- Closes the top of a grill's upright chimney, and is swung aside by hand to set the draught.
- Datum: the chimney's axis, at its mouth. The tube is 88.9 mm outside with a 1.5 mm wall, cut square.
- Pivot: an upright stud 38 mm from the axis, with a 7 mm shoulder. A nut seats on the shoulder 8.5 mm above the mouth; a spring under it, 9.3 mm across, needs 7 mm of height and presses the cap down.
- Fully open, at least 4,800 mm² of the mouth must be free.
- Hand grip: a silicone sleeve, 35 mm wide. Its pocket takes a tongue 16 mm wide, 10 mm long and 1.5 mm thick, and has a bead at each side that reaches in 1 mm, between 3 and 7 mm from its mouth.
- Hot smoke below, rain above. 20,000 a year.

The nut's seat and the spring leave 1.5 mm for the cap, which is also what the grip's pocket takes. So the whole part is one flat blank of 1.5 mm DC01, pierced and blanked, tumbled and painted with silicone paint.

- **Disc, 100 mm:** it overlaps the tube by 5.5 mm all round.
- **Pivot hole, 7.5 mm:** it runs freely on the 7 mm shoulder after painting. Because it lies near the rim, half a turn moves the disc's centre 76 mm and frees about 5,200 mm² of the mouth.
- **Neck, 28 mm wide:** it stands opposite the pivot, for the longest lever against the spring's friction. It carries the grip to 62 mm from the axis, clear of the smoke. Fillets of 6 mm join it to the disc.
- **Tongue, 16 x 10 mm:** a saw-tooth notch in each edge lets the grip slide on and catches its beads. The wider neck is the shoulder that the grip is pushed against.

The model, in FreeCAD:

```python
"""Chimney cap."""

import math

import FreeCAD as App
import Part
from FreeCAD import Vector

G16 = 1.52
G11 = 3.04
LOCK_T = G11
FLUE_D = 88.9
FLUE_WALL = 1.5
FLUE_CAP_D, FLUE_CAP_NECK, FLUE_CAP_GRIP = 100, 28, 62
CAP_STUD_D = 10
CAP_SHOULDER_D = 7
CAP_STUD_Y = FLUE_D / 2 - FLUE_WALL - CAP_STUD_D / 2
TAB_W = 16
TAB_IN = 10
TAB_BARB = 1


def upright_edges(shape):
    """The straight edges of a shape that run along z."""
    edges = []
    for edge in shape.Edges:
        if len(edge.Vertexes) == 2:
            a, b = (v.Point for v in edge.Vertexes)
            if math.hypot(a.x - b.x, a.y - b.y) < 1e-5:
                edges.append(edge)
    return edges


def barbs(grip, width):
    """A saw-tooth notch in each edge of the tab that a grip is pushed onto."""
    depth = 0.6 * LOCK_T
    z = G16 / 2 - depth
    points = [(width / 2, -3), (width / 2 + 1, -3), (width / 2 + 1, -7), (width / 2 - TAB_BARB, -7)]
    outline = Part.makePolygon([Vector(x, y - grip, z) for x, y in points + points[:1]])
    notch = Part.Face(outline).extrude(Vector(0, 0, 2 * depth))
    return [notch, notch.mirror(Vector(0, 0, 0), Vector(1, 0, 0))]


def strip(width, length):
    """A strip with rounded corners, from the cap's centre towards -y."""
    box = Part.makeBox(width, length, G16, Vector(-width / 2, -length, 0))
    return box.makeFillet(2, upright_edges(box))


neck_y = -math.sqrt((FLUE_CAP_D / 2) ** 2 - (FLUE_CAP_NECK / 2) ** 2)

cap = Part.makeCylinder(FLUE_CAP_D / 2, G16)
cap = cap.fuse(strip(FLUE_CAP_NECK, FLUE_CAP_GRIP))
cap = cap.fuse(strip(TAB_W, FLUE_CAP_GRIP + TAB_IN)).removeSplitter()

neck_edges = [
    e for e in upright_edges(cap)
    if abs(e.CenterOfMass.x) < FLUE_CAP_NECK and abs(e.CenterOfMass.y - neck_y) < 1
]
cap = cap.makeFillet(6, neck_edges)

hole = Part.makeCylinder((CAP_SHOULDER_D + 0.5) / 2, G16 + 2, Vector(0, CAP_STUD_Y, -1))
cap = cap.cut(hole)
for notch in barbs(FLUE_CAP_GRIP, TAB_W):
    cap = cap.cut(notch)

result = cap
Part.show(result)
```
